- Supports and holds down the side edge of a 2 mm floor sheet in a machine cabinet.
- Datum: the vertical inner face of a 50 mm square steel frame tube, and that tube's top. The tab joins this face. The tube's corners are rounded to 5 mm, so the flat of the face ends 5 mm below the top.
- The sheet's underside is level with the tube's top. Its screw, M5 × 12, goes in from above, 15 mm from the tube's face.
- From below, the screw is out of reach during assembly.
- Load: 100 N down at the screw.
- Painted together with the frame; dry indoor air.
- Quantity: 80 a year.

Since nobody can hold a nut from below, the tab itself needs the thread. The screw reaches 10 mm past the sheet, so I make the tab 12 mm thick and tap it right through. The tip stays inside, and a through thread is easy to clean after painting.

A 30 × 12 flat bar in S235, cut to 30 mm, puts the hole in the middle of a square. The tab can then be welded on by any edge, with no wrong way round. The 30 mm edge along the tube leaves room for a proper weld.

Because of the tube's rounded corner, only the lower 7 mm of the tab meets the flat face. There, 100 N × 15 mm on a section of 30 × 7 gives 6 MPa, so the thread sets the thickness and the load doesn't.

The model, in CadQuery:

```python
"""Floor tab. Origin in the middle of its underside, z up: the tube's top is at z = 12, and its face 15 from the origin."""

import cadquery as cq

FLOOR_TAB = (30, 30, 12)

tab = (
    cq.Workplane("XY")
    .box(*FLOOR_TAB, centered=(True, True, False))
    .faces(">Z")
    .workplane()
    .hole(5)
)

result = tab
```
